A climbing robot hangs from a thin air film under this piece, which a motor shakes at its centre with about 2 N at 200 Hz over smooth acrylic or glass. The film must hold 5.2 N at a mean underpressure of no more than 400 Pa, and the piece must also follow the inside of a tank 1 m across. It is bonded to a hub 20.5 mm in diameter at its centre, turns with the robot between two wheels whose inner faces are 142 mm apart, and may weigh 7 g; ten a year, plus spares, since the running face gets scratched.

5.2 N at 400 Pa needs 13,000 mm², or a disk of at least 129 mm. The wheels allow just under 142 mm. I take 138.6 mm, which leaves 1.7 mm to each wheel and brings the underpressure down to 5.2 N / 15,090 mm² = 345 Pa.

It has to bend to the tank, so it is polyester film, 0.254 mm thick. On a 500 mm radius the surface strain is only 0.127 / 500 = 0.03%, and the film springs flat again. It weighs 5.3 g; 0.5 mm film would weigh over 10 g.

There are no holes, as each would let air into the film; the hub is held by glue alone. The laser cuts the one circle from sheet, fast, so that the heat doesn't curl the rim.

CAD program (build123d, mm):

```python
"""Disk."""

from build123d import *

ON_BASE = (Align.CENTER, Align.CENTER, Align.MIN)
DISK_D = 138.6
DISK_T = 0.254  # cut flat; in use it bends to a curved wall

with BuildPart() as disk:
    Cylinder(DISK_D / 2, DISK_T, align=ON_BASE)

result = disk.part
```
